The roof of the robot's cabinet must be clear, so that users can look down on the work, and removable for service. We build 1,500 robots a year with one roof each.

It rests on two ledges, front and rear, which leave 438 mm free between them. The upstands behind the ledges are 464 mm apart, and the frames at the sides 528 mm. The ledges lie 7 mm below the cabinet's top edge.

M4 threads in the ledges sit 225 mm in front of and behind the centre, and 245 mm to either side. By the rear ledge, 200 mm left of centre, a switch lever must be held down level with the ledge.

Moving motors pass 9 mm below the ledges. Someone may lean on the middle with 20 N. Room temperature varies by 15 K, and the surface is wiped with 70% alcohol.

Alcohol rules out acrylic, which crazes, and polycarbonate does not shatter. The pane is routed from sheet.

Thickness follows from the 9 mm of air above the motors. Taken as a strip bearing on both ledges, a 5 mm pane sags 1.2 mm under its own weight and 2.8 mm more under 20 N, 4 mm in all. A 3 mm pane would sag about 16 mm and touch. At 5 mm it also stays below the cabinet's top edge.

The outline is 463 x 526 mm with 3 mm corners. That leaves 0.5 mm at each upstand and 1 mm at each side.

The four holes are 5 mm for M4 screws. Over the 490 mm between them the sheet grows by 490 x 65e-6 x 15 = 0.5 mm, which this play takes up. The underside is plain, so it presses the switch lever wherever the pane settles.

The model, in FreeCAD:

```python
"""Top window."""

import FreeCAD as App
import Part
from FreeCAD import Vector

LEDGE_X = (219, 232)
PANE = 5
PANE_HALF = 262
TOP_SCREWS = (225, 245)


def both(half):
    return (-half, half)


def grid(a, b):
    return [(u, v) for u in both(a / 2) for v in both(b / 2)]


def pane(half_x, half_y, radius, holes):
    sheet = Part.makeBox(2 * half_x, 2 * half_y, PANE, Vector(-half_x, -half_y, -PANE / 2))
    corners = [e for e in sheet.Edges if abs(e.tangentAt(e.FirstParameter).z) > 0.9]
    sheet = sheet.makeFillet(radius, corners)
    tools = [Part.makeCylinder(5 / 2, PANE, Vector(x, y, -PANE / 2)) for x, y in holes]
    return sheet.cut(tools)


TOP_WINDOW_SCREWS = grid(2 * TOP_SCREWS[0], 2 * TOP_SCREWS[1])

result = pane(LEDGE_X[1] - 0.5, PANE_HALF + 1, 3, TOP_WINDOW_SCREWS)
Part.show(result)
```
